Sheets of this shape are stacked 45 mm long to form the stator core of a servo motor. About 1.08 million are needed a year, 90 for each motor.

- Rotor: eight poles, 42.4 mm across, up to 5000 rpm, so the flux alternates at 333 Hz. Leave 0.3 mm of running gap.
- Winding: twelve coils, one to a tooth, each of 30 turns of 0.95 mm wire (1.05 mm over its enamel), with 0.25 mm film round the slot. The wire is laid in order by a nozzle over 2 mm across.
- Flux: about 0.41 mWb at the peak in each tooth.
- Frame: aluminium, 74 H7 bore, shrunk over the stack; it must grip and take the heat.
- Key: a 3 mm pin in the frame that reaches within 36 mm of the axis, in line with a tooth.
- Peak torque: 7.1 N m. Winding up to 130 °C.

The flux sets the iron. A 6 mm tooth over 45 mm of stack carries 0.41 mWb at 1.5 T. The yoke behind a slot is 3.46 mm deep, less a 0.6 mm hole. Neighbouring teeth peak a third of a cycle apart, so it carries up to 1/√3 of that, 0.24 mWb: 1.5 T in the full depth and 1.85 T beside the hole. Where the hinge is cut through, only 2.35 mm is left, which would need 2.2 T. These necks saturate, but over only 0.6 mm of the flux's path, so they cost little flux. M400-50A in 0.5 mm keeps the loss at 333 Hz moderate, and phosphate insulates the sheets.

The slot's mouth is only 2 mm, too narrow for the nozzle. So a slit runs from each slot's floor to a small hole near the rim, where a 0.5 mm hinge remains. One hinge is cut through. The stack opens into a chain of free teeth and closes again after winding.

The frame presses the slits shut, and an outside of 74.03 to 74.12 mm would not assure it. The H7 bore may be 74.03 mm, so the interference would be 0 to 0.12 mm, and at 100 °C the aluminium has outgrown the steel by 0.065 mm. A loose frame takes the heat badly and leaves the torque to the pin. So the outside is 74.12 mm, held between 74.11 and 74.13 mm, measured with the slits shut. The interference is then 0.08 to 0.13 mm, and at least 0.015 mm of it remains when hot. A notch 3.2 mm wide and 1.25 mm deep takes the pin. At this number the sheet is stamped in a progressive die. The die shears the slits and flattens them again, so they lose no metal. The model's 0.02 mm only marks them: twelve real gaps of that width would take 0.08 mm off the outside as they shut.

CAD program (FreeCAD, mm):

```python
"""Stator lamination. Twelve hinged segments. The last hinge is cut through, so the stack opens into a chain whose teeth stand free for winding."""

import math
import FreeCAD as App
import Part
from FreeCAD import Vector

FRAME_BORE = 74
TEETH = 12
SHEET_T = 0.5
STATOR_D, STATOR_BORE = FRAME_BORE + 0.12, 43  # the outside is held to 0.01 either way with the slits shut, so that a hot frame still grips
TOOTH_W, SHOE_R, YOKE_R, SLOT_FLOOR, SLOT_MOUTH, SLOT_CORNER_R = 6, 22.4, 32.9, 33.6, 2, 0.5
HALF_PITCH = 180 / TEETH
HINGE_R, HINGE_HOLE, SLIT = 36.25, 0.6, 0.02  # the yoke is slit behind each slot, up to a thin hinge at the rim; the slits are sheared without loss of metal, and their width only marks them
NOTCH_W, NOTCH_DEPTH = 3.2, 1.25  # for the pin in the frame, and for the stacking fixture
KEY_R = 0.25

ORIGIN, Z = Vector(0, 0, 0), Vector(0, 0, 1)


def polar(radius, angle):
    return radius * math.cos(math.radians(angle)), radius * math.sin(math.radians(angle))


def turned(point, angle):
    (c, s), (x, y) = polar(1, angle), point
    return x * c - y * s, x * s + y * c


def slope(angle):
    return math.tan(math.radians(angle))


def rounded_outline(corners):
    """A polygon of (x, y, corner radius)."""
    points = [Vector(x, y, 0) for x, y, radius in corners]
    bends = []
    for i, corner in enumerate(points):
        radius = corners[i][2]
        if not radius:
            bends.append((corner,))
            continue
        before = (points[i - 1] - corner).normalize()
        after = (points[(i + 1) % len(points)] - corner).normalize()
        half = before.getAngle(after) / 2
        reach = radius / math.tan(half)
        middle = corner + (before + after).normalize() * (radius / math.sin(half) - radius)
        bends.append((corner + before * reach, middle, corner + after * reach))
    edges = []
    for i, bend in enumerate(bends):
        edges.append(Part.LineSegment(bends[i - 1][-1], bend[0]).toShape())
        if len(bend) == 3:
            edges.append(Part.Arc(*bend).toShape())
    return Part.Face(Part.Wire(edges))


def slot_wall(inset=0):
    """One side of a slot that is centred on +x, so far clear of the iron: the corners at the shoe, at the yoke and at the floor."""
    (cos, sin), side, yoke = polar(1, HALF_PITCH), TOOTH_W / 2 + inset, YOKE_R - inset
    return [turned(corner, -HALF_PITCH) for corner in ((SHOE_R + inset, side), (yoke, side), (yoke, (SLOT_FLOOR - inset - yoke * cos) / sin))]


def both_sides(side):
    return [*side, *[(x, -y, *more) for x, y, *more in reversed(side)]]


def slot_corners():
    """One slot as (x, y, corner radius): from its mouth round the shoe, the tooth and the yoke."""
    shoe_tip = SHOE_R * slope(HALF_PITCH) - SLOT_MOUTH / 2 / polar(1, HALF_PITCH)[0]
    return both_sides([(STATOR_BORE / 2 - 1, -SLOT_MOUTH / 2, 0), (*turned((SHOE_R, shoe_tip), -HALF_PITCH), 0.25), *[(x, y, SLOT_CORNER_R) for x, y in slot_wall()]])


def open_hinge():
    """The hinge hole on +x, cut through to the rim."""
    r, rim = HINGE_HOLE / 2, HINGE_R + 2
    a, b, c, d = Vector(rim, r, 0), Vector(HINGE_R, r, 0), Vector(HINGE_R, -r, 0), Vector(rim, -r, 0)
    edges = [
        Part.LineSegment(a, b).toShape(),
        Part.Arc(b, Vector(HINGE_R - r, 0, 0), c).toShape(),
        Part.LineSegment(c, d).toShape(),
        Part.LineSegment(d, a).toShape(),
    ]
    return Part.Face(Part.Wire(edges)).extrude(Z * SHEET_T)


# the seams of the bore and of the hinge holes lie where a slot or a slit removes them
bore = Part.makeCylinder(STATOR_BORE / 2, SHEET_T).rotated(ORIGIN, Z, HALF_PITCH)
sheet = Part.makeCylinder(STATOR_D / 2, SHEET_T).cut(bore)

slot = rounded_outline(slot_corners()).extrude(Z * SHEET_T)
slit = Part.makeBox(HINGE_R - YOKE_R, SLIT, SHEET_T, Vector(YOKE_R, -SLIT / 2, 0))
hinge = Vector(HINGE_R, 0, 0)
hinge_hole = Part.makeCylinder(HINGE_HOLE / 2, SHEET_T, hinge).rotated(hinge, Z, 180)

cuts = []
for i in range(TEETH):
    hole = hinge_hole if i < TEETH - 1 else open_hinge()
    for tool in (slot, slit, hole):
        cuts.append(tool.rotated(ORIGIN, Z, (2 * i + 1) * HALF_PITCH))

notch = both_sides([(STATOR_D / 2 - NOTCH_DEPTH, -NOTCH_W / 2, KEY_R), (STATOR_D / 2 + NOTCH_DEPTH, -NOTCH_W / 2, 0)])
cuts.append(rounded_outline(notch).extrude(Z * SHEET_T))

result = sheet.cut(cuts).removeSplitter()
Part.show(result)
```
